- What it does: holds a signal lamp under a drone's arm, shining down.
- Reference: the arm tube's axis; x outward, zero at the rotor axis, z up.
- Tube: 30 mm outside. It may not be drilled here.
- A strap over the tube brings two 2.9 mm tapping screws down at x -119, y ±22.
- Lamp board: 44 x 26, centred at x -151, its lower face at z -29, held by two 2.9 mm tapping screws at x -136, y ±7. It gives off 1.2 W.
- Lens: 16 mm, pushed through from inside at x -160, with a 21 mm flange.
- A 4 mm lead arrives from the rotor side at z -25.
- The controller pod ends at x -58.
- Sun, rain, spray chemicals and daily hosing.
- Needed: 20,000 a year.

The tube itself can be the lid, which saves a cover and its seam. The housing is an open box, 74 mm long and 38 mm deep from the tube's axis, with its top edge cut to a 30.2 mm saddle. That leaves 0.1 mm all round for a bed of neutral silicone. The side walls are 3.4 mm thick, to give the sealant width; floor and ends are 2 mm.

ASA stands up to sun and moulds well at this volume. The box has 2 degrees of draft.

Two outside bosses at x -119 take the strap's screws, and a rib ties them to the walls. Two inner bosses carry the board at z -29. All four have 2.2 mm cored holes for the tapping screws; the inner two run through the floor, and a bare thread doesn't keep out a daily hosing. Their screws must therefore go in with neutral silicone, which also fills the holes from below. The lens sits in a 16.2 mm hole in the floor, with 0.1 mm of play all round, so its flange must be glued to the floor without a gap. An 8 mm hole in the end wall takes the lead's grommet.

CAD program (build123d, mm):

```python
"""Lamp housing."""

import math
from collections import namedtuple
from functools import cache
from build123d import *

DRAFT = 1
SINK = 0.5
CUT = Mode.SUBTRACT
PITCH = {3: 0.5, 4: 0.7, 5: 0.8}
SIDES = (-1, 1)
TUBE_D = 30
LAMP_LEAD_Z = -25
LEAD_WAY = 8
LAMP_X0 = -178
LAMP_X1 = -104
LAMP_FLOOR = -38
LENS_X = -160
LENS_D = 16
STRAP_X = -119
STRAP_SCREW_Y = 22
LAMP_BOARD_Z = -29
LAMP_HOLES = [(15, -7), (15, 7)]
LAMP_BOARD_X = LENS_X + 9
LAMP_MOUTH = 14.6  # half of the housing's opening, which the tube covers
COVER_WALL = 2
SEALANT = 0.1


def sin(a):
    return math.sin(math.radians(a))


def tan(a):
    return math.tan(math.radians(a))


def oblong(x0, x1, y0, y1, r=0):
    return [(x0, y0, r), (x1, y0, r), (x1, y1, r), (x0, y1, r)]


def centred(half_x, half_y, r=0, at=(0, 0)):
    return oblong(at[0] - half_x, at[0] + half_x, at[1] - half_y, at[1] + half_y, r)


def inset(points, by):
    """The outline of corners (x, y, radius), moved inward."""
    spots = [Vector(p[0], p[1]) for p in points]
    hand = math.copysign(1, sum(spots[k - 1].cross(p).Z for k, p in enumerate(spots)))
    moved = []
    for k, p in enumerate(spots):
        a, b = (p - spots[k - 1]).normalized(), (spots[(k + 1) % len(spots)] - p).normalized()
        q = p + Vector(-a.Y - b.Y, a.X + b.X) * (hand * by / (1 + a.dot(b)))
        r = points[k][2] if len(points[k]) > 2 else 0
        moved.append((q.X, q.Y, r and max(r - by * math.copysign(1, hand * a.cross(b).Z), 0.3)))
    return moved


def sketch(points, z=0):
    """A face through corners (x, y, radius) at height z, which may be a slope: ((x, z), (x, z))."""
    (xa, za), (xb, zb) = z if isinstance(z, tuple) else ((0, z), (1, z))
    spots = [Vector(p[0], p[1], za + (zb - za) * (p[0] - xa) / (xb - xa)) for p in points]
    bends = []
    for k, p in enumerate(spots):
        r = points[k][2] if len(points[k]) > 2 else 0
        a, b = (spots[k - 1] - p).normalized(), (spots[(k + 1) % len(spots)] - p).normalized()
        half = a.get_angle(b) / 2
        bends.append((p + a * (r / tan(half)), p + (a + b).normalized() * (r / sin(half) - r), p + b * (r / tan(half))) if r else (p,))
    edges = []
    for k, bend in enumerate(bends):
        if (bend[0] - bends[k - 1][-1]).length > 1e-6:
            edges.append(Edge.make_line(bends[k - 1][-1], bend[0]))
        if len(bend) == 3:
            edges.append(Edge.make_three_point_arc(*bend))
    return Face(Wire(edges))


def pad(points, z0, z1, on=Plane.XY, mode=Mode.ADD, draft=DRAFT):
    """An outline extruded with draft: full size at z0."""
    return loft([on * sketch(points, z0), on * sketch(inset(points, abs(z1 - z0) * tan(draft)), z1)], ruled=True, mode=mode)


def pocket(points, z0, z1, on=Plane.XY, draft=DRAFT, r=0.7):
    """A cored hollow from z0, rounded into its floor at z1."""
    core = pad(points, z0, z1, mode=Mode.PRIVATE, draft=draft).solid()
    return add(on * core.fillet(r, core.edges().filter_by_position(Axis.Z, z1 - 0.1, z1 + 0.1)), mode=CUT)


def turned(profile, at=((0, 0),), on=Plane.XY, mode=Mode.ADD):
    """A profile of (r, z, corner radius) revolved about z, at each place."""
    solid = Solid.revolve(Plane.XZ * sketch(profile), 360, Axis.Z)
    return add([on * (Pos(*p) * solid) for p in at], mode=mode)


def boss(d, z0, z1, at=((0, 0),), on=Plane.XY, mode=Mode.ADD, draft=DRAFT):
    """Round bosses or cored holes: d across at their tip z1, wider toward z0."""
    return turned([(0, z0), (d / 2 + abs(z1 - z0) * tan(draft), z0), (d / 2, z1), (0, z1)], at, on, mode)


def disc(d, z0, z1, at=((0, 0),), on=Plane.XY, mode=Mode.ADD):
    return boss(d, z0, z1, at, on, mode, draft=0)


Bore = namedtuple("Bore", "at along d depth kind", defaults=["drill"])  # kind: drill, sink, ream or tap; depth at full diameter
DOWN = (0, 0, -1)


def bores(points, z, along, d, depth, kind="drill", on=Plane.XY):
    return [Bore(on.from_local_coords((*p, z)), on.from_local_coords(along) - on.origin, d, depth, kind) for p in points]


def drilled_size(hole):
    """Diameter and full-diameter depth of the drill that opens a hole."""
    if hole.kind == "tap":
        return hole.d - PITCH[hole.d], hole.depth + 2 * PITCH[hole.d]
    return (round(hole.d - 0.3, 1), hole.depth + 1) if hole.kind == "ream" else (hole.d, hole.depth)


def drill(holes):
    tools = []
    for hole in holes:
        d, depth = drilled_size(hole)
        mouth = [(d / 2 + SINK, 0), (d / 2, SINK)] if hole.kind == "sink" else [(hole.d / 2, 0)]
        step = [(d / 2, hole.depth), (d / 2, depth)] if d < hole.d else []
        profile = [(0, 0), *mouth, (hole.d / 2, hole.depth), *step, (0, depth + d / 2 / tan(59))]
        tools.append(Plane(hole.at, z_dir=hole.along) * Solid.revolve(Plane.XZ * sketch(profile), 360, Axis.Z))
    add(tools, mode=CUT)


STRAP_SCREWS = [(STRAP_X, s * STRAP_SCREW_Y) for s in SIDES]
LAMP_SCREWS = [(LAMP_BOARD_X + x, y) for x, y in LAMP_HOLES]
LAMP_SADDLE_D = TUBE_D + 2 * SEALANT  # the housing's rim is bedded on the tube all round, in neutral silicone


@cache
def lamp_housing_moulding():
    plan = oblong(LAMP_X0, LAMP_X1, -18, 18, 4)
    with BuildPart() as part:
        pad(plan, 0, LAMP_FLOOR, draft=2)
        fillet(part.edges().group_by(Axis.Z)[0], 2.5)
        boss(6.5, 0, -10, STRAP_SCREWS)
        pad(centred(1.2, STRAP_SCREW_Y, at=(STRAP_X, 0)), 0, -9)
        pocket(oblong(LAMP_X0 + COVER_WALL, LAMP_X1 - COVER_WALL, -LAMP_MOUTH, LAMP_MOUTH, 2), 0, LAMP_FLOOR + COVER_WALL, draft=2, r=0.6)
        boss(6, LAMP_FLOOR + 1, LAMP_BOARD_Z, LAMP_SCREWS)
        disc(LAMP_SADDLE_D, LAMP_X0 - 1, LAMP_X1 + 1, on=Plane.YZ, mode=CUT)
        boss(2.2, 0, -8.5, STRAP_SCREWS, mode=CUT, draft=0.6)
        boss(2.2, LAMP_BOARD_Z, LAMP_FLOOR, LAMP_SCREWS, mode=CUT, draft=0.6)
        disc(LENS_D + 0.2, LAMP_FLOOR, LAMP_FLOOR + COVER_WALL, [(LENS_X, 0)], mode=CUT)
    return part.part


LAMP_HOUSING_HOLES = bores([(0, LAMP_LEAD_Z)], LAMP_X1, DOWN, LEAD_WAY, 4, on=Plane.YZ)

with BuildPart() as part:
    add(lamp_housing_moulding())
    drill(LAMP_HOUSING_HOLES)

result = part.part
```
